- Bearing for a rocking yoke that leads a lifting rope round an elbow. The yoke has two curved slots with a pivot in each. It rocks about one pivot by up to 78° while the other travels along its slot, and they swap when the elbow folds the other way.
- Pivot: 19.94 mm, steel, fixed.
- Slot, from the yoke's underside: 24.2 mm wide up to 8.8 mm, then 31 mm wide to the top.
- The pivot's head, 30 mm across, is 11.2 mm above the underside and keeps the yoke from lifting. About 0.4 mm of end play is wanted.
- Sideways load on one pivot: 3.7 kN at the rated load, 10 kN with a snagged hook.
- Slow movement, greased at assembly, some dust. 400 a year.

Each bush has two jobs, turning on its pivot and running along a slot, both slowly and under load. Phosphor bronze against steel stands that with little grease. It is bored and turned from bar in one chucking, so that inside and outside run true.

The bore is 20 mm and the outside 24, which leaves 0.2 mm in the slot: enough to travel, little enough not to knock. A 30 mm flange lies on the slot's step and takes the lift against the pivot's head. It is 2 mm thick, and 8.8 + 2 leaves the 0.4 mm of play under the head.

Below the flange the bush goes down 8.5 mm, using the slot's depth but ending 0.3 mm above the yoke's underside, so that it can't drag there. Over that length 3.7 kN gives 22 MPa, and a snag about 60.

The part in CadQuery (millimetres):

```python
"""Yoke bush. It turns on its pivot; its flange lies on z = 0."""

import cadquery as cq

YOKE_BUSH = (20, 24, 10.5)
YOKE_FLANGE = (30, 2)

(bore, outside, long), (flange, thick) = YOKE_BUSH, YOKE_FLANGE
bush = (
    cq.Workplane("XY")
    .circle(flange / 2)
    .extrude(thick)
    .faces("<Z")
    .workplane()
    .circle(outside / 2)
    .extrude(long - thick)
    .faces(">Z")
    .workplane()
    .hole(bore)
)
bush = bush.faces("<Z").edges().chamfer(0.3)
bush = bush.faces(">Z").edges(cq.selectors.RadiusNthSelector(0)).chamfer(0.5)
bush = bush.faces(">Z").edges(cq.selectors.RadiusNthSelector(-1)).chamfer(0.3)

result = bush
```
